This piece closes the front of a 200 W servo motor and bolts it to the machine. Stations run rearward from the mounting face.

Machine side: pilot 50 h7, 3 proud; four M5 bolts on a 70 circle, on the diagonals of a 60 square, with their heads behind the flange. A 15 x 25 x 4 shaft seal starts at -3. A 15 x 35 x 11 bearing starts at 2.5 and must stand 0.2 proud of its seat, so that a 48.5 ring with three M2 screws at radius 21 (30, 150, 270 degrees) clamps it. At 17.5 comes the stator frame, 60 square, bore 54; that joint must be watertight. Four M3 screws from behind, at (17, 27) and its quarter turns, end at 12.2. Insulated windings, 50 across, reach forward to 15.9.

The bearing carries 353 N sideways and up to 152 N along the shaft. 120,000 a year.

At 120,000 a year, with pockets on the rear and lugs round the outside, this is a die casting in A380. Only the round fits, the joint faces and the holes are machined.

The flange is 7 thick. Behind it the corners are recessed, so the M5 heads have a flat to sit on. The bearing sits in its own boss with a wall of about 3, and a ring-shaped pocket outside it keeps the metal even. Three ribs, 5.6 wide at the foot, cross that pocket and take the retainer's M2 threads. The boss ends at 13.3, which leaves the bearing 0.2 proud.

A spigot, 53.98 across and 3.5 long, centres the frame. Its groove is 0.8 deep for a 1 mm O-ring, a fifth of squeeze; the wall under it is only 0.9, the thinnest spot. The M3 screws engage 17.5 - 12.2 = 5.3 mm. Cored holes thin the heavy lugs, outside the seal.

The model, in build123d:

```python
"""Front bracket."""

import math
from build123d import *

SIZE, LUG_HALF, LUG_R = 60, 20, 1
MOUNT_CIRCLE, MOUNT_HOLE = 70, 5.8
LUG_NEAR, LUG_FAR = 17, 27
QUARTERS = (0, 90, 180, 270)
STOCK = 0.5
DRAFT = 1
CORE_DRAFT = 2
CAST_R = 0.8
LEAD_IN, SPIGOT_PLAY = 0.4, 0.02
GLAND_W = 1.4
GLAND_DEPTH = 0.8
FLANGE_T = 7
BRACKET_END = 17.5
FLANGE_R, PILOT_D, PILOT_H = 4, 50, 3  # pilot 50 h7
FACE_RECESS = (15, 22, 1)  # inner radius, outer radius, depth
SEAL_D, SEAL_W, SEAL_LIP_D = 25, 4, 22
FRONT_BEARING, FRONT_BEARING_Z = (15, 35, 11), 2.5  # 6202
BEARING_RELIEF_D, BEARING_RELIEF = 30, 0.5
FRONT_BOSS_R, BRACKET_ROOM_R, BRACKET_RIB = 21, 24.7, 5.6
FRONT_SPIGOT_H, FRONT_GROOVE_Z = 3.5, 0.9
LUG_CORES = ((-15.9, 25.7, 5, 14), (12.3, 26.7, 3.4, 11))  # x, y, diameter and depth of the holes that thin the lugs
RETAINER_SCREW_R = 21
RETAINER_SEAT_D = 49.1
RETAINER_ANGLES = (30, 150, 270)
RETAINER_NIP = 0.2  # the outer ring stands proud of its boss, so that the retainer clamps it
RETAINER_Z = FRONT_BEARING_Z + FRONT_BEARING[2]
FRONT_BOSS_Z = RETAINER_Z - RETAINER_NIP
BODY_THREAD = 7.5
RETAINER_THREAD = 6
CORE_D = 54
PITCH = {2: 0.4, 2.5: 0.45, 3: 0.5, 4: 0.7}
TAP_DRILL = {2: 1.6, 2.5: 2.05, 3: 2.5, 4: 3.3}
UP = (Align.CENTER, Align.CENTER, Align.MIN)
DOWN = (Align.CENTER, Align.CENTER, Align.MAX)


def polar(r, angle):
    return r * math.cos(math.radians(angle)), r * math.sin(math.radians(angle))


def turned_by(point, angle):
    c, s = polar(1, angle)
    return point[0] * c - point[1] * s, point[0] * s + point[1] * c


def lean(height, angle):
    return height * math.tan(math.radians(angle))


BODY_SCREWS = [turned_by((LUG_NEAR, LUG_FAR), a) for a in QUARTERS]
MOUNT_HOLES = [polar(MOUNT_CIRCLE / 2, a + 45) for a in QUARTERS]
RETAINER_SCREWS = [polar(RETAINER_SCREW_R, a) for a in RETAINER_ANGLES]


def half_section(points, rounded=(), radius=CAST_R):
    """A face of (radius, z) points, to revolve about z; the rounded ones get that radius."""
    with BuildSketch(Plane.XZ) as section:
        Polygon(*points, align=None)
        if rounded:
            fillet([section.vertices().sort_by_distance(p)[0] for p in rounded], radius)
    return section.sketch


def drilled_depth(d, thread, run_out=3):
    return thread + run_out * PITCH[d]


def tapped_hole(d, thread, run_out=3):
    """A blind tapped hole below z = 0: the thread at its major diameter, then the tap drill and its point."""
    core, deep = TAP_DRILL[d] / 2, drilled_depth(d, thread, run_out)
    with BuildPart(mode=Mode.PRIVATE) as hole:
        revolve(half_section([(0, 0), (d / 2, 0), (d / 2, -thread), (core, -thread), (core, -deep), (0, -deep - lean(core, 20))]), Axis.Z)
    return hole.part


def body_outline():
    """The square section with its four bolt recesses and eight lugs."""
    radius = polar(MOUNT_CIRCLE / 2, 45)[0] - LUG_HALF
    with BuildSketch() as outline:
        Rectangle(SIZE, SIZE)
        with GridLocations(SIZE + 2 * LUG_HALF, SIZE + 2 * LUG_HALF, 2, 2):
            RectangleRounded(SIZE, SIZE, radius, mode=Mode.SUBTRACT)
        fillet([v for v in outline.vertices() if max(abs(v.X), abs(v.Y)) > SIZE / 2 - 0.01], LUG_R)
    return outline.sketch


def spigot_line(d, root, height, groove):
    """A spigot with its O-ring groove, from the tip down to the root."""
    r, low = (d - SPIGOT_PLAY) / 2, root + groove
    floor = d / 2 - GLAND_DEPTH
    return [(r - LEAD_IN, root + height), (r, root + height - LEAD_IN), (r, low + GLAND_W), (floor, low + GLAND_W), (floor, low), (r, low), (r, root)]


def front_bracket_casting():
    """Parted at the back of the flange, and fed through a skin across the seal's bore."""
    front, back, top = -PILOT_H - STOCK, BRACKET_END + STOCK, BRACKET_END + FRONT_SPIGOT_H + STOCK
    inner, outer, deep = FACE_RECESS
    seal, seat, floor = SEAL_D / 2 - STOCK, FRONT_BEARING[1] / 2 - STOCK, FRONT_BEARING_Z - BEARING_RELIEF - STOCK
    with BuildPart() as casting:
        with BuildSketch(Plane.XY.offset(FLANGE_T)):
            RectangleRounded(SIZE, SIZE, FLANGE_R)
        extrude(amount=-FLANGE_T - STOCK, taper=DRAFT)
        extrude(Plane.XY.offset(FLANGE_T) * body_outline(), amount=back - FLANGE_T, taper=DRAFT)
        for x, y, d, depth in LUG_CORES:
            with Locations([Rot(Z=a) * Pos(x, y, back) for a in QUARTERS]):
                Cone(d / 2 - lean(depth, CORE_DRAFT), d / 2, depth, align=DOWN, mode=Mode.SUBTRACT)
        with Locations([(*p, FLANGE_T) for p in MOUNT_HOLES]):
            Cone(MOUNT_HOLE / 2 - STOCK / 2, MOUNT_HOLE / 2 - STOCK, FLANGE_T + STOCK, align=DOWN, mode=Mode.SUBTRACT)
        revolve(half_section([(0, front), (PILOT_D / 2 + STOCK, front), (PILOT_D / 2 + STOCK + lean(PILOT_H, CORE_DRAFT), -STOCK), (0, -STOCK)]), Axis.Z)
        revolve(half_section([(0, back), (CORE_D / 2 + STOCK, back), (CORE_D / 2 + STOCK - lean(FRONT_SPIGOT_H, CORE_DRAFT), top), (0, top)]), Axis.Z)
        recess = [(inner - STOCK, front), (inner, deep - PILOT_H), (outer, deep - PILOT_H), (outer + STOCK, front)]
        revolve(half_section(recess, recess[1:3]), Axis.Z, mode=Mode.SUBTRACT)
        revolve(half_section([(0, front), (seal + lean(SEAL_W, CORE_DRAFT), front), (seal, floor - 1.5), (0, floor - 1.5)]), Axis.Z, mode=Mode.SUBTRACT)
        room = [(0, floor), (SEAL_LIP_D / 2 - STOCK, floor), (SEAL_LIP_D / 2, FRONT_BEARING_Z + STOCK), (seat - 0.2, FRONT_BEARING_Z + STOCK), (seat + 0.2, RETAINER_Z + STOCK),
                (FRONT_BOSS_R - lean(RETAINER_Z - FRONT_BEARING_Z, CORE_DRAFT), RETAINER_Z + STOCK), (FRONT_BOSS_R, FRONT_BEARING_Z), (BRACKET_ROOM_R, FRONT_BEARING_Z),
                (BRACKET_ROOM_R + lean(top - FRONT_BEARING_Z, CORE_DRAFT), top), (0, top)]
        revolve(half_section(room, [room[1], room[3], *room[6:8]]), Axis.Z, mode=Mode.SUBTRACT)
        with BuildSketch(Plane.XY.offset(FRONT_BEARING_Z)):
            with Locations([Rot(Z=a) * Pos(RETAINER_SCREW_R + 1.5, 0) for a in RETAINER_ANGLES]):
                Rectangle(7, BRACKET_RIB)
        extrude(amount=RETAINER_Z + STOCK - FRONT_BEARING_Z, taper=CORE_DRAFT)
    return casting.part


BRACKET_FRONT_LINE = [(SIZE * 0.75, 0), (PILOT_D / 2, 0), (PILOT_D / 2, LEAD_IN - PILOT_H), (PILOT_D / 2 - LEAD_IN, -PILOT_H)]
BRACKET_SEAL_LINE = [(SEAL_D / 2 + LEAD_IN, -PILOT_H), (SEAL_D / 2, LEAD_IN - PILOT_H), (SEAL_D / 2, SEAL_W - PILOT_H), (SEAL_LIP_D / 2, SEAL_W - PILOT_H)]
BRACKET_BORE_LINE = [(SEAL_LIP_D / 2, FRONT_BEARING_Z - BEARING_RELIEF), (BEARING_RELIEF_D / 2, FRONT_BEARING_Z - BEARING_RELIEF), (BEARING_RELIEF_D / 2, FRONT_BEARING_Z),
                     (FRONT_BEARING[1] / 2, FRONT_BEARING_Z), (FRONT_BEARING[1] / 2, FRONT_BOSS_Z - LEAD_IN), (FRONT_BEARING[1] / 2 + LEAD_IN, FRONT_BOSS_Z),
                     (RETAINER_SEAT_D / 2, FRONT_BOSS_Z), (RETAINER_SEAT_D / 2, BRACKET_END + FRONT_SPIGOT_H)]
BRACKET_SPIGOT_LINE = spigot_line(CORE_D, BRACKET_END, FRONT_SPIGOT_H, FRONT_GROOVE_Z)

far, front, back = SIZE * 0.75, -2 * PILOT_H, BRACKET_END + 2 * FRONT_SPIGOT_H
with BuildPart() as bracket:
    add(front_bracket_casting())
    turned_away = [(0, front), (far, front), *BRACKET_FRONT_LINE, *BRACKET_SEAL_LINE, *BRACKET_BORE_LINE, *BRACKET_SPIGOT_LINE, (far, BRACKET_END), (far, back), (0, back)]
    revolve(half_section(turned_away), Axis.Z, mode=Mode.SUBTRACT)
    with Locations(MOUNT_HOLES):
        Cylinder(MOUNT_HOLE / 2, FLANGE_T, align=UP, mode=Mode.SUBTRACT)
    with Locations([(*p, BRACKET_END) for p in BODY_SCREWS]):
        add(tapped_hole(3, BODY_THREAD), mode=Mode.SUBTRACT)
    with Locations([(*p, FRONT_BOSS_Z) for p in RETAINER_SCREWS]):
        add(tapped_hole(2, RETAINER_THREAD), mode=Mode.SUBTRACT)

result = bracket.part
```
